At the rear of a needle-wound stator, 24 coil ends have to reach a ring-shaped circuit board. This part insulates the stack's end, backs the coils and carries both the ends and the board.

Heights are from the stack's rear face. Twelve teeth, 3.8 mm wide, stand every 30°; slots run from radius 15.1 to 23.6 mm, with liners 2.75 mm proud. The turns lie 16.45 to 22.6 mm out along each tooth and up to 6.3 mm high. Wedges lie behind the shoes.

The board is 51.2 mm across and 1.6 mm thick, with its underside at 10 mm. It has 1.25 mm holes at radius 24.1 mm, 7.5° either side of each tooth, and rim notches 2.6 mm wide and 1.3 mm deep at 15°, 135° and 225° from the first tooth. The winder wraps wire round 1 mm pins, later dip-soldered. Two turns of insulating glass-cloth tape, 12 mm wide and 0.35 mm thick together, then go round this part and the board's rim from 3 mm up, between the pins and the housing.

The rotor is 26.9 mm across. The housing is 52 mm inside at the stack and opens to 53 mm within 3 mm behind it. 325 V, 146 °C, 3 mm of creepage, 10,000 a year.

The pins must stand where the board's holes are, all 24 at once. Pressed in singly they would each add an error, so the part is moulded round them. PPS-GF40 takes both the running heat and the solder dip.

A 3 mm floor with the slots' outline gives the creepage. Tabs 5.3 mm high on the shoes hold the turns back from bore and wedges. The outer wall rises to 6.5 mm and is twelve-sided inside, flat behind each coil at 22.6 mm. Between that and the 51.2 mm outside it is thick enough to bury each pin 2.7 mm deep. The pins are 9.5 mm long, so they end at 13.3 mm, 1.7 mm past the board. They stand only 1.9 mm from the housing, short of the 3 mm, so the tape round them must never be left out.

Three pillars carry the board at 10 mm, clear of the wraps. Each ends in a key 2.2 mm wide for a notch. Their uneven angles let the board on one way only, which keeps the phases right.

CAD program (CadQuery, mm):

```python
"""Terminal insulator. The rear insulator: its wall backs the coils and holds their 24 pins, and three pillars carry the board."""

import math
import cadquery as cq

STATOR_BORE = 27.8
SLOTS = 12
TOOTH_W, SHOE_BACK, SLOT_BOTTOM, SLOT_MOUTH, SLOT_R = 3.8, 15.1, 23.6, 2, 0.5
FIRST_TOOTH = 270  # the others follow anticlockwise
SLOT_PITCH = 360 / SLOTS
CAP_T = 3
CAP_BORE = 28.2
CAP_H = 6.5
CAP_TAB_H = 5.3
CAP_DRAFT = 0.5
LINER_T = 0.23
LINER_PLAY = 0.02
LINING = LINER_T + LINER_PLAY
WEDGE_T = 1.1
COIL_FROM = SHOE_BACK + LINING + WEDGE_T
COIL_TO = 22.6
TERMINAL_OD = 51.2  # of the rear insulator and the board
TERMINAL_D = 1
TERMINAL_IN = 2.7
TERMINAL_R = 24.1
TERMINAL_ANGLE = 7.5
KEY_W, KEY_DEPTH, KEY_ANGLES = 2.2, 1.1, (15, 135, 225)  # on the board's three pillars; uneven, so that it fits one way only
BOARD_T = 1.6
BOARD_UP = 10


def tan(degrees):
    return math.tan(math.radians(degrees))


def polar(radius, degrees):
    return radius * math.cos(math.radians(degrees)), radius * math.sin(math.radians(degrees))


TEETH = [FIRST_TOOTH + SLOT_PITCH * k for k in range(SLOTS)]
COIL_STARTS = [polar(TERMINAL_R, a - TERMINAL_ANGLE) for a in TEETH]
COIL_ENDS = [polar(TERMINAL_R, a + TERMINAL_ANGLE) for a in TEETH]


def across_teeth(radius):
    """The corners of a polygon with a flat across each tooth, at this radius."""
    corner = radius / math.cos(math.radians(SLOT_PITCH / 2))
    return [polar(corner, a + SLOT_PITCH / 2) for a in TEETH]


def on_tooth(u, v):
    """A point u along and v beside the tooth next to the slot that lies on +X."""
    half = math.radians(SLOT_PITCH / 2)
    return u * math.cos(half) + v * math.sin(half), u * math.sin(half) - v * math.cos(half)


def slot_corners(lip):
    """One side of a slot: the end of the lip, the shoe's corner and the bottom's corner."""
    flank, half = TOOTH_W / 2, math.radians(SLOT_PITCH / 2)
    bottom = (SLOT_BOTTOM - flank * math.sin(half)) / math.cos(half)
    return [on_tooth(SHOE_BACK, lip), on_tooth(SHOE_BACK, flank), on_tooth(bottom, flank)]


def slot_prism(height):
    half = math.radians(SLOT_PITCH / 2)
    side = slot_corners((SHOE_BACK * math.sin(half) - SLOT_MOUTH / 2) / math.cos(half))
    side = [(STATOR_BORE / 2 - 1, SLOT_MOUTH / 2), *side]
    return (
        cq.Workplane("XY")
        .polyline([(x, -y) for x, y in side] + side[::-1])
        .close()
        .extrude(height)
        .edges("|Z")
        .filter(lambda e: abs(e.Center().y) > SLOT_MOUTH / 2 + 0.01)
        .fillet(SLOT_R)
    )


def insulator_floor(outside):
    """Covers the ends of teeth and yoke; a tab on each shoe keeps the turns out of the bore and off the wedges' way."""
    slot = slot_prism(CAP_TAB_H).val()
    slots = (
        cq.Workplane("XY")
        .polarArray(0, SLOT_PITCH / 2, 360, SLOTS)
        .eachpoint(lambda loc: slot.moved(loc))
    )
    tabs = cq.Workplane("XY").polyline(across_teeth(COIL_FROM)).close().extrude(CAP_TAB_H)
    bore = cq.Workplane("XY").circle(CAP_BORE / 2).extrude(CAP_TAB_H)
    return cq.Workplane("XY").circle(outside / 2).extrude(CAP_T).union(tabs).cut(bore).cut(slots)


CAP_LEAN = (CAP_H - CAP_T) * tan(CAP_DRAFT)

rim = TERMINAL_OD / 2
pocket = (
    cq.Workplane("XY", origin=(0, 0, CAP_T))
    .polyline(across_teeth(COIL_TO))
    .close()
    .workplane(offset=CAP_H - CAP_T)
    .polyline(across_teeth(COIL_TO + CAP_LEAN))
    .close()
    .loft()
)
wall = (
    cq.Workplane("XZ")
    .polyline([(0, CAP_T), (rim, CAP_T), (rim - CAP_LEAN, CAP_H), (0, CAP_H)])
    .close()
    .revolve(360, (0, 0, 0), (0, 1, 0))
    .cut(pocket)
)
cap = insulator_floor(TERMINAL_OD).union(wall)

pillar, key = (CAP_H, BOARD_UP - CAP_H, 2 * KEY_DEPTH - 0.3, KEY_W + 0.2, CAP_DRAFT), (BOARD_UP, BOARD_T, KEY_DEPTH - 0.2, KEY_W, 0)
for z, high, deep, wide, lean in (pillar, key):
    post = (
        cq.Workplane("XY", origin=(rim - 0.15 - deep / 2, 0, z))
        .rect(deep, wide)
        .extrude(high, taper=lean)
    )
    for a in KEY_ANGLES:
        cap = cap.union(post.rotate((0, 0, 0), (0, 0, 1), FIRST_TOOTH + a))

pins = (
    cq.Workplane("XY", origin=(0, 0, CAP_H))
    .pushPoints(COIL_STARTS + COIL_ENDS)
    .circle(TERMINAL_D / 2)
    .extrude(-TERMINAL_IN)
)

result = cap.cut(pins)
```
